The tall sensor gantry of a test rover needs a strut on each side that stops it rocking fore and aft. That makes four struts a year.

Measured from the ground midway between the wheels, y to the rear and z up, the strut runs between two hinge pins: one on the deck at y = 350, z = 515, the other on the upright at y = −115, z = 1,260. At each pin sits a bought hinge eye for a 20 mm wide strut. Its flat seat lies 15 mm from the pin's centre, square to the line between the pins, and has a 3 mm floor with one central 5.5 mm hole.

Allow 300 N along the strut, pushing or pulling. Aerials, an access point and cable straps will be attached along it, at places that change from trial to trial. It works in sun and dust.

The pins are √(465² + 745²) = 878 mm apart. Less 15 mm for each hinge eye, the strut is 848 mm long.

Pushing is the critical case. A 20 × 20 slotted profile has a second moment of area of about 7,500 mm⁴, so it buckles near π² × 70,000 × 7,500 / 878² = 6.7 kN, far above 300 N. A thin round tube would be strong enough too, but every aerial would then need its own clamp or a drilled hole. The slots on all four sides take nuts anywhere along the length.

I saw the strut from stock and tap the central core M5 at both ends, 14 mm deep. A 16 mm screw through the hinge eye's floor gets 13 mm of thread. Square cuts matter, because the eyes seat on them. No other machining is needed.

The model, in CadQuery:

```python
"""Rear brace, drawn on end: the origin is the middle of its lower end, and z runs along the strut, not straight up from the ground."""

import math
import cadquery as cq

CELL, CORE_D, LIP, SLOT_DEPTH = 20, 4.2, 1.8, 6
SLOT_HALF = [(3.1, 0), (3.1, LIP), (5.5, LIP), (5.5, 3.4), (2.9, SLOT_DEPTH)]  # half width, depth
UPRIGHT_Y, DECK_END, DECK_TOP = -150, 360, 500
PIVOT_RISE = 15
ENDS = ((DECK_END - CELL / 2, DECK_TOP + PIVOT_RISE), (UPRIGHT_Y + CELL + PIVOT_RISE, 1260))
TAP_D, TAP_DEPTH = 5, 14


def profile_outline():
    """Corners of the slotted section."""
    slot = [(-w, d) for w, d in SLOT_HALF] + SLOT_HALF[::-1]
    side = [(x, d - CELL / 2) for x, d in [(0.8 - CELL / 2, 0), *slot, (CELL / 2 - 0.8, 0)]]
    points = []
    for quarter in range(4):
        points += side
        side = [(-y, x) for x, y in side]
    return points


length = math.dist(*ENDS) - 2 * PIVOT_RISE

bar = (
    cq.Workplane("XY")
    .polyline(profile_outline()).close()
    .circle(CORE_D / 2)
    .extrude(length)
    .faces("<Z").workplane(origin=(0, 0, 0)).hole(TAP_D, TAP_DEPTH)
    .faces(">Z").workplane(origin=(0, 0, length)).hole(TAP_D, TAP_DEPTH)
)

result = bar
```
